- Joins the two skins of a drone's canopy from inside, holds three sensor windows and takes the two front canopy screws.
- Datum: canopy centre, x toward the tail, z up, mm. Skin inside: ellipsoid, half axes 219.7, 144.7, 121.7. The skins meet at x = -84.
- Skin openings: 34 across at (-130, ±68); 30 square at (-148, 0); 15 across at (-96, ±88).
- Windows, 2 thick: two 33 across, one 29 square. The sensors look straight up from z = 60.5 (round) and 77.5 (square).
- Posts 8 across with M4 threads rise to z = 69.9 at (-96, ±88). The canopy is lowered on to them blind; each M4 x 16 screw pulls about 35 N through a sealing washer 10 across, 1.25 thick when squeezed.
- A hem ring's top is at z = 24.6.
- Rain must not stand anywhere. 150 a year.

Curved bonding faces, tilted ledges and deep wells in one piece would need a complicated mould. At 150 a year I print it in PA12 powder, which needs neither tool nor supports.

The frame is a 2 mm skin that follows the canopy with a 0.2 mm glue gap. An 18 mm rib straddles the seam and runs down to the hem ring on both sides.

Each window lies on a 3 mm ledge that falls 10° toward the lowest lip of its well, so rain runs off. The 0.5 mm gap left round each window reaches below that lip, by about 1.7 mm at the round windows and 1.1 mm at the square one, and would hold water, so I fill it with sealant, flush with the window, once skin and window are bonded. The openings below are 28 across and 24 square. What limits the sensors' view is the high side of each well, toward the canopy's middle: seen from the middle of a sensor, it cuts the view at about 28° from straight up for the round windows and 36° for the square one. Compare that with the sensors' fields of view before the part is made.

The screw wells are 14.5 outside, so they stand in the skin's 15 mm holes and locate it. The 0.25 mm gap left round them would hold water too, and must be filled with the same sealant, flush with the skin. Inside they are 12 wide for the washer. Their floors are 7.2 mm thick, which brings them level with the lowest lip, and the screw still gets about 7.5 mm of thread. Under each, a cone narrowing from 15 to 9 mm over 7 mm finds the post as the canopy comes down.

The part in build123d (millimetres):

```python
"""Nose frame. Bonded under the seam: it joins the two skins, and carries the sensor wells and the front screws."""

import functools
import math
from build123d import *

UP, DOWN = (Align.CENTER, Align.CENTER, Align.MIN), (Align.CENTER, Align.CENTER, Align.MAX)
CLEAR = {2.5: 2.9, 3: 3.4, 4: 4.5, 5: 5.5, 6: 6.5, 12: 12.5, 16: 16.5}
PRINT_PLAY = 0.25


def polar(radius, angles):
    return [(radius * math.cos(math.radians(a)), radius * math.sin(math.radians(a))) for a in angles]


BELLY_Z = 355
RIM_H = 63
BLOCK_H = 61
DOME, DOME_Z, SKIN = (221, 146, 123), 400, 1.3
GASKET_T = 5
GASKET_SQUEEZE = 1.4
RING_T = 3
RING_H = BELLY_Z + RIM_H + GASKET_T - GASKET_SQUEEZE - DOME_Z
SEAM_X = -84
PORT_X, PORT_Y, PORT_D, PORT_LEDGE = -130, 68, 34, 67
FINDER_X, FINDER_W, FINDER_R, FINDER_LEDGE = -148, 30, 3.5, 84
PORTS = [(PORT_X, s * PORT_Y) for s in (1, -1)]
PANE_FALL, LEDGE_UNDER = 10, 5  # each pane falls toward its well's lowest lip and ends just above it, so that rain runs off; sealant fills the gap round it
WELL_Y, WELL_D, WELL_PLUG_D, FRONT_WELL_X, REAR_WELL_X = 88, 12, 15, -96, 104
FRONT_FLOOR = 7.2
GUIDE_D = 15
GUIDE_L = 7
FRONT_WELLS, REAR_WELLS = ([(x, s * WELL_Y) for s in (1, -1)] for x in (FRONT_WELL_X, REAR_WELL_X))
FRAME_GAP = 0.2
FRAME_T = 2
RIB_W = 18
TRAY_T = 1.9
POST_D = 8
POST_L = 52
TRAY_Z = BELLY_Z + BLOCK_H
TRAY_TOP = TRAY_Z + TRAY_T
WELL_H = TRAY_TOP + POST_L - DOME_Z


def oval(plane, a, b):
    """An ellipse as one smooth closed curve, for lofts."""
    points = [plane.from_local_coords((x * a, y * b)) for x, y in polar(1, range(0, 360, 15))]
    return Face(Wire([Edge.make_spline(points, periodic=True, parameters=list(range(len(points) + 1)))]))


def bore(d, depth):
    """A hole down from each current place."""
    Cylinder(d / 2, depth, align=DOWN, mode=Mode.SUBTRACT)


def at_height(points, z):
    return [(x, y, z) for x, y in points]


@functools.cache
def dome(inset=0):
    """The canopy's egg, solid."""
    a, b, c = (half - inset for half in DOME)
    with BuildPart() as part:
        loft([oval(Plane.YZ.offset(a * along), b * across, c * across) for across, along in polar(1, range(-85, 86, 10))])
    return part.part


def on_dome(x, y):
    """The plane that touches the canopy's outside above x, y."""
    a, b, c = DOME
    z = c * math.sqrt(1 - (x / a) ** 2 - (y / b) ** 2)
    return Plane((x, y, z), z_dir=(x / a ** 2, y / b ** 2, z / c ** 2))


def pane_seat(x, y, z):
    """A pane's ledge, which falls the way the canopy does."""
    downhill = Vector(*tuple(on_dome(x, y).z_dir)[:2]).normalized()
    fall = math.radians(PANE_FALL)
    return Plane((x, y, z), x_dir=downhill * math.cos(fall) - Vector(0, 0, math.sin(fall)), z_dir=downhill * math.sin(fall) + Vector(0, 0, math.cos(fall)))


PORT_SEATS, FINDER_SEAT = [pane_seat(x, y, PORT_LEDGE) for x, y in PORTS], pane_seat(FINDER_X, 0, FINDER_LEDGE)


def well_plugs(places):
    """They stand in the skin's holes, flush with its outside, and locate it."""
    with BuildPart() as plugs:
        with Locations(at_height(places, WELL_H)):
            Cylinder(WELL_PLUG_D / 2 - PRINT_PLAY, DOME[2] / 2, align=UP)
        add(dome(), mode=Mode.INTERSECT)
    return plugs.part


def screw_wells(places, floor):
    """Each drains over its lowest lip; the cone under it brings its post in line."""
    with Locations(at_height(places, DOME[2])):
        bore(WELL_D, DOME[2] - WELL_H - floor)
        bore(CLEAR[5], DOME[2] - WELL_H)
    with Locations(at_height(places, WELL_H)):
        Cone(GUIDE_D / 2, POST_D / 2 + 2 * PRINT_PLAY, GUIDE_L, align=DOWN, mode=Mode.SUBTRACT)


with BuildPart() as part:
    with BuildSketch(Plane.XY.offset(RING_H + RING_T + FRAME_GAP)):
        with Locations((SEAM_X, 0)):
            Rectangle(RIB_W, 2 * DOME[1])
        with Locations((PORT_X, 0)):
            SlotCenterToCenter(2 * PORT_Y, PORT_D + 14, rotation=90)
        with Locations((FINDER_X, 0)):
            RectangleRounded(FINDER_W + 14, FINDER_W + 14, 8)
        with Locations(((PORT_X + SEAM_X) / 2 + 4, 0)):
            RectangleRounded(SEAM_X - PORT_X, 2 * WELL_Y + 26, 12)
    extrude(amount=DOME[2])
    add(dome(SKIN + FRAME_GAP + FRAME_T), mode=Mode.SUBTRACT)
    with BuildPart():
        with Locations(at_height(PORTS, PORT_LEDGE - LEDGE_UNDER)):
            Cylinder(PORT_D / 2 + FRAME_T, DOME[2] / 2, align=UP)
        with Locations(at_height(FRONT_WELLS, WELL_H - GUIDE_L)):
            Cylinder(GUIDE_D / 2 + FRAME_T, DOME[2] / 2, align=UP)
        with BuildSketch(Plane.XY.offset(FINDER_LEDGE - LEDGE_UNDER)), Locations((FINDER_X, 0)):
            RectangleRounded(FINDER_W + 2 * FRAME_T, FINDER_W + 2 * FRAME_T, FINDER_R + FRAME_T)
        extrude(amount=DOME[2] / 2)
    add(dome(SKIN + FRAME_GAP), mode=Mode.INTERSECT)
    add(well_plugs(FRONT_WELLS))
    for at, seat in zip(PORTS, PORT_SEATS):
        with BuildPart(mode=Mode.SUBTRACT):
            with Locations(at):
                Cylinder(PORT_D / 2, DOME[2], align=UP)
            split(bisect_by=seat, keep=Keep.TOP)
    with BuildPart(mode=Mode.SUBTRACT):
        with BuildSketch(), Locations((FINDER_X, 0)):
            RectangleRounded(FINDER_W, FINDER_W, FINDER_R)
        extrude(amount=DOME[2])
        split(bisect_by=FINDER_SEAT, keep=Keep.TOP)
    with BuildSketch():
        with Locations(PORTS):
            Circle(PORT_D / 2 - 3)
        with Locations((FINDER_X, 0)):
            RectangleRounded(FINDER_W - 6, FINDER_W - 6, FINDER_R)
    extrude(amount=DOME[2], mode=Mode.SUBTRACT)
    screw_wells(FRONT_WELLS, FRONT_FLOOR)

result = part.part
```
